- Limits how far a brace's ankle can turn. It is fixed to the foot, and two stop screws on the swinging yoke strike it.
- Place: 26 mm above the ankle axis, on a 4 mm aluminium sheet with a 7 mm hexagon hole. An M5 × 10 screw comes from the back of the sheet.
- Heights from the sheet's front face: the yoke runs from 1 to 9.8 mm, and its M5 stop screws hit at 5.4 mm, from both sides.
- The yoke has a 14 mm wide curved window for this part.
- On one ankle, the leg of a spring also leans on it between 9.9 and 12.7 mm, with up to 160 N.
- Worst blow: 2120 N, when one ankle takes the whole 50 N m at its toes-up end, 23.6 mm from the axis.
- Every step may end on it.
- 60 a year.

The stop screws hit one small spot with every step, so the surface matters more than the core. I turn the post from quenched and tempered 42CrMo4 and induction harden it where the screws strike.

A diameter of 11.97 mm leaves 1 mm to each side in the window. The blow of 2120 N at 5.4 mm makes 11.4 N m at the shoulder. With the M5 thread bored through, the section modulus there is about 163 mm³, so the stress is 70 MPa. The M5 clamp at the shoulder is the closer limit and needs a test.

The post is 14.5 mm tall, enough to reach past the spring's leg. A hexagon 6.95 mm across and 3.8 mm long sits in the sheet. It ends 0.2 mm short of the back face, so the screw clamps the sheet against the shoulder and not against the hexagon.

The part in build123d (millimetres):

```python
"""Stop post."""

from build123d import *

PITCH = {2: 0.4, 2.5: 0.45, 3: 0.5, 4: 0.7, 5: 0.8}
PIN_D = 12
PIN_PLAY = 0.03
HEX, HEX_PLAY, SPIGOT_L = 7, 0.05, 3.8  # pins and posts stand in hexagon holes
PIN_THREAD = 11.5
STOP_POST_L = 14.5


def lifted(points, z):
    return [(x, y, z) for x, y in points]


UP = (Align.CENTER, Align.CENTER, Align.MIN)


def bosses(points, diameter, foot, top):
    with Locations(*lifted(points, foot)):
        Cylinder(diameter / 2, top - foot, align=UP)


def bores(points, diameter, foot=-60, top=60):
    with Locations(*lifted(points, foot)):
        Cylinder(diameter / 2, top - foot, align=UP, mode=Mode.SUBTRACT)


def shoulder_pin(length, *heads):
    """Its hexagon spigot lies in a sheet below z = 0, and an M5 screw draws the shoulder down."""
    with BuildPart() as pin:
        with BuildSketch():
            RegularPolygon((HEX - HEX_PLAY) / 2, 6, major_radius=False)
        extrude(amount=-SPIGOT_L)
        bosses([(0, 0)], PIN_D - PIN_PLAY, 0, length)
        for diameter, height in heads:
            bosses([(0, 0)], diameter, length, length := length + height)
        chamfer(pin.edges().sort_by(Axis.Z)[-1], 0.3)
        bores([(0, 0)], 5, top=PIN_THREAD - SPIGOT_L)
        bores([(0, 0)], 5 - PITCH[5], top=PIN_THREAD - SPIGOT_L + 3 * PITCH[5])
    return pin.part


result = shoulder_pin(STOP_POST_L)
```
